In a texture spray gun, this part carries air from the valve to a 2.7 mm jet and slides 15 mm back when the trigger is pulled. Distances run back from the nozzle's rear face with the gun shut. The nozzle has an M8 × 1 thread, 10.5 mm deep, ahead of 0; a rubber boot of 8.6 mm bore grips from 0.5 to 4; fixed 10 mm plain bushes stand at 34 to 50 and 101.5 to 117.5. The trigger's M5 set screw, with a 90° cone point, comes from above at 59.5 and passes on up to 300 N. A socket with a 1/8-27 pipe thread starts at 121.5. Expect 8 bar at worst, a 100 N sideways tug 82 mm behind the socket's front end, water and grit; 6,000 are needed a year.

The tube must slide, resist rust and bend little, so it is stainless 304, turned from thick-walled tube and ground to 9.92 mm where it runs in the 10 mm bushes. Its 4 mm bore has 12.6 mm² of area, twice the jet's 5.7.

The tug decides the rear end. The pipe thread starts 2.5 mm ahead of the socket; at its root, about 8.6 mm across, 100 N × 84.5 mm gives 8,450/60 mm³ = 141 MPa, below the 205 MPa yield. That thread is 10.1 mm across, so the bushes go on from the front.

In front, a relief behind the M8 thread lets the nozzle tighten against a 9 mm step. The step stretches the boot's 8.6 mm bore, and the shoulder behind it backs the boot's nose.

A 90° dimple, 1.8 mm deep, takes the set screw's cone, so the trigger's force passes by shape and not by friction. It leaves 1.2 mm of wall over the bore.

CAD program (CadQuery, mm):

```python
"""Air tube. M8 x 1 for the nozzle and a step for the boot in front, a taper pipe thread behind.

z runs back from the tube's front end, so the nozzle's rear face is at z = 9; -x is up.
"""

import cadquery as cq

M8 = 8
TAIL_PIPE_D = 10.1
TAIL_PIPE_LENGTH = 9
NOZZLE_END = 9
TUBE_D, TUBE_BORE, TUBE_PLAY, TUBE_END, DIMPLE = 10, 4, 0.08, 137, 1.8
TUBE_THREAD, RELIEF_D, RELIEF, TUBE_STEP_D, TUBE_STEP = 9, 6.6, 2, 9, 13  # the boot's nose sits on the step
HUB_X = 61
HUB_END = 76
SET_X, DIMPLE_Z = (HUB_X + HUB_END) / 2, (TUBE_D - TUBE_PLAY) / 2 - DIMPLE


def turned(profile):
    """A solid of revolution about z from points (radius, z)."""
    return cq.Workplane("XZ").polyline(profile).close().revolve(360, (0, 0, 0), (0, 1, 0))


r, start, relief, pipe = (TUBE_D - TUBE_PLAY) / 2, NOZZLE_END - TUBE_THREAD, NOZZLE_END - RELIEF, TUBE_END - TAIL_PIPE_LENGTH
tube = turned([(TUBE_BORE / 2, start), (M8 / 2 - 0.7, start), (M8 / 2, start + 0.7), (M8 / 2, relief), (RELIEF_D / 2, relief),
               (RELIEF_D / 2, NOZZLE_END), (TUBE_STEP_D / 2, NOZZLE_END), (TUBE_STEP_D / 2, TUBE_STEP), (r, TUBE_STEP), (r, pipe),
               (TAIL_PIPE_D / 2, pipe), (TAIL_PIPE_D / 2, TUBE_END - 1), (TAIL_PIPE_D / 2 - 1, TUBE_END), (TUBE_BORE / 2, TUBE_END)])

# dimple for the set screw
dimple = cq.Solid.makeCone(0, 2 * DIMPLE, 2 * DIMPLE, pnt=cq.Vector(-DIMPLE_Z, 0, SET_X), dir=cq.Vector(-1, 0, 0))
tube = tube.cut(cq.Workplane(obj=dimple))

result = tube
```
